Design the foot joint between a diagonal brace and the back rail of a light bench stand. The datum is the bench under the rail's middle.

The rail is 15 x 15 mm, lies on the bench and runs left to right. The brace is 15 x 15 mm and comes down from the front at 45°, square-cut. The middle of its end is 12.0 mm ahead of the datum and 10.9 mm up, so its upper corner just overhangs the rail. Each profile has a slot along the centre of every face, with a 1.1 mm lip and room for M3 nuts 2.4 mm thick.

Up to 26 N acts along the brace, in either direction. The part must not rest on the bench. We build ten a year, for indoor use.

The brace meets the rail at 45° and its end only just clears the rail's edge, so a flat plate cannot join them. I print a saddle in PLA. It sits over the rail, 5 mm thick on top, with a 2.4 mm wall down the back. Two cheeks and a roof about 3 mm thick enclose the brace, which enters from below.

One M3 screw goes through the back wall into the rail, 7.5 mm up. Another goes through the left cheek into the brace, 8 mm from its end. That one clamps the brace, and friction holds it along the slot. Even if the full force bore on the hole, it would be only 26/(3 x 2.4) = 3.6 MPa.

The channels have 0.2 mm of play on one side, for print error. The lower edge stays 1 mm above the bench. It prints on its back, with support.

The model, in CadQuery:

```python
"""Brace shoe. Saddles the back rail and takes the foot of a brace. Origin under the rail's middle."""

import math
import cadquery as cq

POCKET_PLAY = 0.2
M3_CLEAR = 3.4
BEAM = 15
HALF = BEAM / 2
BRACE_L = 100
BACK_RAIL_Y = 103
BRACKET_T = 2.4
BRACE_Z = 81.6
SHOE_HOLE = 92
SHOE = [(-14, 1), (-HALF, 1), (-HALF, BEAM), (HALF, BEAM), (HALF, 1), (HALF + BRACKET_T, 1),
        (HALF + BRACKET_T, 20), (-6, 20), (-14.5, 28.5), (-27.5, 15)]  # y, z about the back rail


def block(xs, ys, zs, plane="XY"):
    """Box between two bounds on each axis of the plane."""
    return (
        cq.Workplane(plane)
        .transformed(offset=(xs[0], ys[0], zs[0]))
        .box(xs[1] - xs[0], ys[1] - ys[0], zs[1] - zs[0], centered=False)
    )


brace = cq.Plane(
    origin=(0, BEAM + HALF * math.cos(math.radians(45)) - BACK_RAIL_Y, BRACE_Z),
    xDir=(1, 0, 0),
    normal=(0, 1, -1),
)

# Outer corners are rounded, those around the rail stay sharp
part = (
    cq.Workplane("YZ")
    .workplane(offset=-HALF - BRACKET_T)
    .polyline(SHOE)
    .close()
    .extrude(BEAM + 2 * BRACKET_T)
    .edges("|X")
    .filter(lambda e: e.Center().y < -HALF - 1 or e.Center().z > BEAM + 1)
    .fillet(1)
)

# Pocket for the brace, and room for the rail
part = (
    part
    .cut(block((-HALF, HALF + POCKET_PLAY), (-HALF - POCKET_PLAY, 2 * BEAM), (0, BRACE_L + POCKET_PLAY), brace))
    .cut(block((-HALF, HALF + POCKET_PLAY), (-2 * BEAM, -HALF), (0, BEAM)))
    .cut(block((-HALF, HALF + POCKET_PLAY), (-BEAM, 1.2 - HALF), (0, BEAM + 1.6)))
    .cut(block((-BEAM, BEAM), (-HALF - POCKET_PLAY, 0), (0, BEAM)))
)

# Screw holes into the brace and the rail
brace_hole = (
    cq.Workplane("YZ", origin=brace.toWorldCoords((-HALF, 0, SHOE_HOLE)))
    .circle(M3_CLEAR / 2)
    .extrude(-BRACKET_T)
)
rail_hole = cq.Workplane("XZ", origin=(0, HALF, HALF)).circle(M3_CLEAR / 2).extrude(-BRACKET_T)

result = part.cut(brace_hole).cut(rail_hole)
```
